A ring gasket seals the lid of a steam vessel at up to 134 °C and 0.24 MPa, and the user renews it with bare thumbs. It lives in an undercut groove in the vessel's rim: the mouth lies between radii of 181 and 191 mm, the floor between 179.5 and 192.5 mm, and the depth is 6 mm; the lid's flat face comes down to 2 mm above the rim, and steam can enter the groove from the inner side. Hand-tightened bolts give only about 5 kN in all to squeeze it, it must stay in its groove when the lid lifts, and the yearly need is 2,000.

Steam at 134 °C and fitting by thumb both point to silicone. The section has two jobs, so it has two parts.

The foot is a dovetail, 12.25 mm wide at the floor, which catches under a mouth of 10 mm and yet is soft enough to be pushed through. It is 0.25 mm oversize at the outer wall and leaves 1 mm free at the inner one. Steam that enters there pushes the ring outward against its seat.

A full-width block on top would ask more of the hand-tight bolts. Instead a round bead, 6 mm wide, stands 3.5 mm proud of the rim. The lid squeezes it by 1.5 mm, 16% of the total height of 9.5 mm, and it can bulge to both sides.

The ring is compression-moulded in one piece, without a joint. The mould parts at the flat back, so no flash lies on the sealing bead.

The part in FreeCAD (millimetres):

```python
"""Gasket. A dovetail foot, captive in its groove, and a round bead that the lid squeezes."""

import FreeCAD as App
import Part
from FreeCAD import Vector

GROOVE_R, GROOVE_W, GROOVE_DEPTH, DOVETAIL = 186, 10, 6, 1.5  # middle, mouth, depth, and undercut of each wall
GASKET_H, GASKET_BEAD, GASKET_CRUSH, GASKET_ROOM = 9.5, 6, 0.25, 1  # it bears on the outer wall, and steam gets in at the inner


def dovetail(inner, outer):
    """The corners, as radius and height, of the gasket's groove or foot between the two radii of its mouth."""
    return [(inner - DOVETAIL, 0), (outer + DOVETAIL, 0), (outer, GROOVE_DEPTH), (inner, GROOVE_DEPTH)]


foot = [Vector(r, 0, z) for r, z in dovetail(GROOVE_R - GROOVE_W / 2 + GASKET_ROOM, GROOVE_R + GROOVE_W / 2 + GASKET_CRUSH)]

# The bead stands on the foot, with straight flanks up to its round top
bead_r = GROOVE_R + GASKET_ROOM / 2
bead_in, bead_out = bead_r - GASKET_BEAD / 2, bead_r + GASKET_BEAD / 2
bead_z = GASKET_H - GASKET_BEAD / 2
start, end = Vector(bead_in, 0, bead_z), Vector(bead_out, 0, bead_z)

outline = Part.makePolygon([
    start,
    Vector(bead_in, 0, GROOVE_DEPTH),
    foot[3],
    foot[0],
    foot[1],
    foot[2],
    Vector(bead_out, 0, GROOVE_DEPTH),
    end,
])
top = Part.Arc(end, Vector(bead_r, 0, GASKET_H), start).toShape()
profile = Part.Face(Part.Wire(outline.Edges + [top]))

result = profile.revolve(Vector(0, 0, 0), Vector(0, 0, 1), 360)
Part.show(result)
```
